- Holds the two bearings on which a small camera turret pans. The turret hangs below and weighs about 0.5 kg.
- Datum: underside of a printed nylon carrier plate. The carrier has a boss 33 mm across and 14 mm high, bored to suit this part.
- Bearings: 6802, 15 × 24 × 5 mm. A shoulder and a ring on the spindle hold their outer end faces 16 mm apart, the lower one at the datum.
- The spindle's flange turns 2 mm below the datum.
- The lens sits 104 mm below the datum, so play in the bearings shows in the picture.
- Slow turning, 60°/s, indoors.
- 40 are needed each year.

Play is what matters here. The bearings' middles are only 11 mm apart and the lens hangs about ten times as far below them, so 0.01 mm of looseness at a seat becomes 0.1 mm at the lens. Printed nylon cannot hold such a fit, hence a small turned aluminium sleeve inside the printed carrier.

Both seats are 23.99 mm for a 24 mm bearing, a light press. Between them a 6 mm long shoulder with a 21 mm bore sets the spacing and touches only the outer rings. One bearing goes in from each end.

The outside is 28 mm, which leaves 2 mm of metal round the bearings and room for a wall in the 33 mm boss. A flange, 32 × 2 mm, rests on top of the boss. It sets the height and carries the hanging weight, so the adhesive in the bore only has to keep the sleeve from turning and lifting.

The part in CadQuery (millimetres):

```python
"""Pan housing. Heights count upward from the lens, so the datum, the carrier's underside, is at z = 104."""

import cadquery as cq

BEARING = {6001: (12, 17.1, 28, 8), 6802: (15, 17.9, 24, 5)}  # bore, inner ring, outside, width
CHASSIS_Z = 104
PAN_BEARING_Z = (CHASSIS_Z, CHASSIS_Z + 11)
PAN_HOUSING_D = 28
PAN_HOUSING_FLANGE = (32, 2)
PAN_SEAT_GRIP = 0.01

(_, _, seat, width), (flange, thick), (z0, high), e = BEARING[6802], PAN_HOUSING_FLANGE, PAN_BEARING_Z, 0.3
r, outer, low, z1 = (seat - PAN_SEAT_GRIP) / 2, PAN_HOUSING_D / 2, z0 + width, high + width

housing = (
    cq.Workplane("XZ")
    .polyline([
        (r + e, z0), (outer - e, z0), (outer, z0 + e), (outer, z1 - thick),
        (flange / 2, z1 - thick), (flange / 2, z1 - e), (flange / 2 - e, z1),
        (r + e, z1), (r, z1 - e), (r, high), (r - 1.5, high),
        (r - 1.5, low), (r, low), (r, z0 + e),
    ])
    .close()
    .revolve(360, (0, 0, 0), (0, 1, 0))
)

result = housing
```
